- Holds a drone's two batteries under its canopy; they slide in from the tail by hand. 60 a year.
- Datum: centre of the deck; x to the tail, z up.
- Batteries: 164 x 68 x 44 mm, 1.05 kg each, side by side at y = ±39, sloping 12 degrees down to the nose. The tray's underside passes x = 84, z = 71.5.
- Each plugs forward into a glued-in socket, 22 x 14 mm, centred 20 mm above the battery's underside.
- Supports: M3 threads in spacers under the 2 mm deck at x = -66, y = ±52, and on posts at x = 89.5, y = ±81.5, z = 74.5.
- A 4 mm gate closes the rear with one M4 thumb screw. Its 1 mm lanyard is knotted through the side wall at y = -73.5.
- Canopy: M3 screws at x = -10, z = 55.5, against faces at y = ±82. Its rear ledges rest on the tray's rear pads at x = 77.5 to 85.5, z = 77.5.
- Antenna plate: underside at z = 77.5, M3 screws at x = -96 and -116.
- Full thrust gives 3 g.

At 3 g the batteries press with 2.1 x 9.81 x 3 = 62 N, spread over four supports. The shape is the hard part: a sloping cradle with level feet, lugs and a bracket. Printed in nylon it is one piece, and 60 a year would never pay for a mould.

Floor and side walls are 2 mm thick, with four windows in the floor to save weight. A spine 9 mm wide runs the whole length. With the side walls it guides each battery with 0.5 mm of play on each side, so the plug finds its socket. A hoop 18 mm wide passes over both and holds them down.

The front wall is 4 mm thick because it takes the push of plugging in; the antenna bracket grows from it. The front legs are hollow, so a driver reaches the screws at their feet, and 3 mm pads rest on the rear posts. Brass inserts take every screw that is driven into the tray, with an M4 one in a block at the spine's end for the gate.

As drawn, the lanyard's knot blocks the battery at y = -39. It must be thicker than its 2 mm hole, and it lies on the wall's inner face, where the battery slides past with 2 x 0.5 = 1 mm of play in all. The hole needs a counterbore from inside, 4 mm wide and 3 mm deep, that takes in the whole knot, and a boss outside that thickens the wall there to 5 mm.

The model, in CadQuery:

```python
"""Battery tray, built from the centre of the deck's top. Heights among the constants are from the ground, and DECK_Z is the deck's; only PACK_PLUG_Z counts from the battery's underside and GATE_SCREW_Z from the tray's."""

import cadquery as cq

ARM_Z = 290
BOND_PRINTED = 0.4
M3_CLEAR = 3.4
INSERT_L = {3: 4, 4: 8}  # heat-set inserts, in holes 1 larger than their thread


def both_sides(points):
    """Each point and its mirror image in the plane of symmetry."""
    return [(x, side * y) for x, y in points for side in (1, -1)]


PLATE_T, HUB_GAP = 2, 35
TOP_Z = ARM_Z + HUB_GAP / 2
DECK_Z = TOP_Z + PLATE_T
SPACERS = {"tray": (-66, -52)}
CANOPY_SCREWS = [(-140, 319, 44, 49.5), (-10, 365, 82, 87.5)]
BRACKET_POST = (89.5, 81.5)
BRACKET_TOP = 384
PAD_T = 3
TRAY_SLOPE, TRAY_WALL, TRAY_FRONT, SPINE_H, GATE_T, GATE_SCREW_Z = 12, 2, 4, 10, 4, 12
TRAY = cq.Location((84, 0, 381 - DECK_Z), (0, 1, 0), -TRAY_SLOPE)
PACK_L, PACK_W, PACK_H, PACK_Y, PACK_PLUG_Z, PACK_PLAY = 164, 68, 44, 39, 20, 0.5
TRAY_Y, SPINE_W = PACK_Y + PACK_W / 2 + PACK_PLAY, 2 * (PACK_Y - PACK_PLAY) - PACK_W
PACK_SOCKET = (20, 22, 14)
GATE_X = 2
SHELF_Z = 387
SHELF_SCREWS = [(-96, 0), (-116, 0)]
UP = (True, True, False)


def mirrored(half):
    """A whole outline from its half on one side of the x axis."""
    return half + [(x, -y) for x, y in reversed(half)]


def insert_seat(size=3):
    """Diameter and depth of the hole for a heat-set insert."""
    return size + 1, INSERT_L[size] + size - 1


def on_tray(x, y, z):
    """Where a point of the tray's own frame lies above the deck."""
    return (TRAY * cq.Location((x, y, z))).toTuple()[0]


wall = TRAY_WALL
x, z, lug, _ = CANOPY_SCREWS[1]
leg_top = on_tray(-153, 0, 1)[2]

# floor with its windows
windows = (
    cq.Workplane("XY")
    .pushPoints(both_sides([(-40, PACK_Y), (-108, PACK_Y)]))
    .rect(54, 46)
    .extrude(wall)
    .edges("|Z")
    .fillet(8)
)
floor = (
    cq.Workplane("XY")
    .polyline(mirrored([(GATE_X + GATE_T, TRAY_Y + wall), (-146, TRAY_Y + wall), (-PACK_L - TRAY_FRONT, 58)]))
    .close()
    .extrude(wall)
    .cut(windows)
)

# side walls, spine, and the hoop that holds the packs down
sides = cq.Workplane("XY").pushPoints(both_sides([(-70.5, TRAY_Y + wall / 2)])).rect(151, wall).extrude(16)
groove = cq.Workplane("XY", origin=(-(PACK_L + 14) / 2, 0, wall)).box(PACK_L - 14, SPINE_W - 3, SPINE_H, centered=UP)
spine = cq.Workplane("XY", origin=(-PACK_L / 2, 0, 0)).box(PACK_L, SPINE_W, SPINE_H, centered=UP).cut(groove)
gate_block = cq.Workplane("XY", origin=(GATE_X - 7, 0, 0)).box(14, SPINE_W, GATE_SCREW_Z + 6, centered=UP)
sockets = (
    cq.Workplane("YZ", origin=(-PACK_L - TRAY_FRONT, 0, wall + PACK_PLUG_Z))
    .pushPoints([(PACK_Y, 0), (-PACK_Y, 0)])
    .rect(PACK_SOCKET[1] + BOND_PRINTED, PACK_SOCKET[2] + BOND_PRINTED)
    .extrude(TRAY_FRONT)
)
front = (
    cq.Workplane("XY", origin=(-PACK_L - TRAY_FRONT / 2, 0, 0))
    .box(TRAY_FRONT, 116, PACK_PLUG_Z + 14, centered=UP)
    .cut(sockets)
)
packs = (
    cq.Workplane("XY", origin=(-79, 0, 0))
    .box(18, 2 * TRAY_Y, PACK_H + wall + PACK_PLAY, centered=UP)
    .edges("|X and >Z")
    .fillet(4)
)
hoop = (
    cq.Workplane("XY", origin=(-79, 0, 0))
    .box(18, 2 * (TRAY_Y + wall), PACK_H + 2 * wall + PACK_PLAY, centered=UP)
    .edges("|X and >Z")
    .fillet(6)
    .cut(packs)
)
tray = (
    floor.union(sides)
    .union(spine)
    .union(gate_block)
    .union(front)
    .union(hoop)
    .copyWorkplane(cq.Workplane("YZ", origin=(GATE_X, 0, GATE_SCREW_Z)))
    .pushPoints([(0, 0)])
    .hole(*insert_seat(4))
    .copyWorkplane(cq.Workplane("ZX", origin=(GATE_X, -TRAY_Y, 13)))
    .pushPoints([(0, 0)])
    .hole(2, wall)
)

# front legs, rear pads and the canopy's lugs
leg_spots = both_sides([SPACERS["tray"]])
legs = cq.Workplane("XY").pushPoints(leg_spots).circle(4.7).extrude(leg_top - 0.2)
pad = (
    cq.Workplane("XY", origin=(0, 0, BRACKET_TOP - DECK_Z))
    .moveTo(BRACKET_POST[0] - 4, TRAY_Y + 6)
    .rect(16, 12)
    .moveTo(*BRACKET_POST)
    .circle(M3_CLEAR / 2)
    .extrude(PAD_T)
)
canopy_lug = (
    cq.Workplane("ZX", origin=(x, lug, z - DECK_Z))
    .circle(4.5)
    .extrude(-(lug - TRAY_Y - 0.5))
    .pushPoints([(0, 0)])
    .hole(*insert_seat())
)

# bracket for the antennas' plate, on the front wall
root = [on_tray(-PACK_L - 1, 0, height) for height in (14, 34)]
shelf, tip = SHELF_Z - DECK_Z, SHELF_SCREWS[1][0] - 5
bracket = (
    cq.Workplane("XZ")
    .polyline([*[(p[0], p[2]) for p in root], (root[1][0] - 2, shelf), (tip, shelf), (tip, shelf - 7)])
    .close()
    .extrude(4, both=True)
    .edges(cq.selectors.NearestToPointSelector((tip, 0, shelf - 7)))
    .fillet(2)
    .copyWorkplane(cq.Workplane("XY", origin=(0, 0, shelf)))
    .pushPoints(SHELF_SCREWS)
    .hole(*insert_seat())
)

result = (
    cq.Workplane(obj=tray.val().moved(TRAY))
    .union(legs)
    .copyWorkplane(cq.Workplane("XY", origin=(0, 0, leg_top + 4)))
    .pushPoints(leg_spots)
    .cboreHole(M3_CLEAR, 6.4, leg_top + 4 - PAD_T, leg_top + 4)
    .union(pad)
    .union(pad.mirror("XZ"))
    .union(canopy_lug)
    .union(canopy_lug.mirror("XZ"))
    .union(bracket)
)
```
